We need the front and left walls of a square vacuum box as one piece. The box is 324 mm square outside. Datum: the front left outside corner at the walls' bottom edge, x to the right, y to the back, z up.

A floor plate closes the walls at z = 0 and a rim plate at z = 286. The other two walls exist already. The right wall fills x = 318 to 324 and starts at y = 3. The back wall fills y = 318 to 324 and starts at x = 6. All these joints must be airtight, with access from both sides.

A pipe stub with a 22 mm spigot passes through the left wall at y = 42, z = 241. Its outside foot is 29 mm across.

Full atmosphere, 0.1 MPa, presses from outside. No wall may bow more than 1 mm. Indoor use with resin vapour, 200 a year.

The piece must carry 0.1 MPa on panels about 312 mm wide and join without leaks. I use S235 plate, laser cut and bent once, so that the corner between the two walls has no seam. Powder coat follows after welding.

Taking the panel as 312 mm square, the stress at 6 mm with clamped edges is 0.308 × 0.1 × 312² / 6² = 83 MPa. The bow is 0.29 mm clamped and 0.93 mm if the edges only hinge. At 5 mm the hinged case reaches 1.6 mm, and still about 1.3 mm at the true height of 286 mm, over the limit.

The bend has an 8 mm inside radius. The front leg ends at x = 318, against the inner face of the right wall, and overlaps it by 3 mm. The left leg runs to y = 321 and covers half of the back wall's end. At both corners an open notch of 3 × 6 mm is left for weld metal.

The port hole is 22.5 mm, a loose fit for the spigot. Its edge is about 17 mm from the start of the bend, so bending does not distort it.

CAD program (build123d, mm):

```python
"""Front shell. The origin is the middle of the box at the walls' bottom edge, so the brief's datum corner is at (-162, -162, 0).
HEIGHT and PORT_Z count from the floor plate's underside, 6 below that edge."""

from build123d import *

BODY, HEIGHT, PLATE, BEND_R = 324, 298, 6, 8
LEGS = (BODY - PLATE, BODY - PLATE / 2)  # each shell's short leg butts half on the other's long one, and the weld fills the corner
SHELL_H = HEIGHT - 2 * PLATE
PORT_Y, PORT_Z, PORT_HOLE = -120, 247, 22.5


def shell():
    """Two walls and the bend between them."""
    with BuildPart() as walls:
        with BuildSketch(), Locations((-BODY / 2, -BODY / 2)):
            RectangleRounded(2 * BODY, 2 * BODY, BEND_R + PLATE, align=Align.MIN)
            with Locations((PLATE, PLATE)):
                RectangleRounded(2 * BODY, 2 * BODY, BEND_R, align=Align.MIN, mode=Mode.SUBTRACT)
            Rectangle(*LEGS, align=Align.MIN, mode=Mode.INTERSECT)
        extrude(amount=SHELL_H)
    return walls.part


with BuildPart() as walls:
    add(shell())
    with Locations(Plane.YZ.offset(PLATE - BODY / 2)), Locations((PORT_Y, PORT_Z - PLATE)):
        Hole(PORT_HOLE / 2, PLATE)

result = walls.part
```
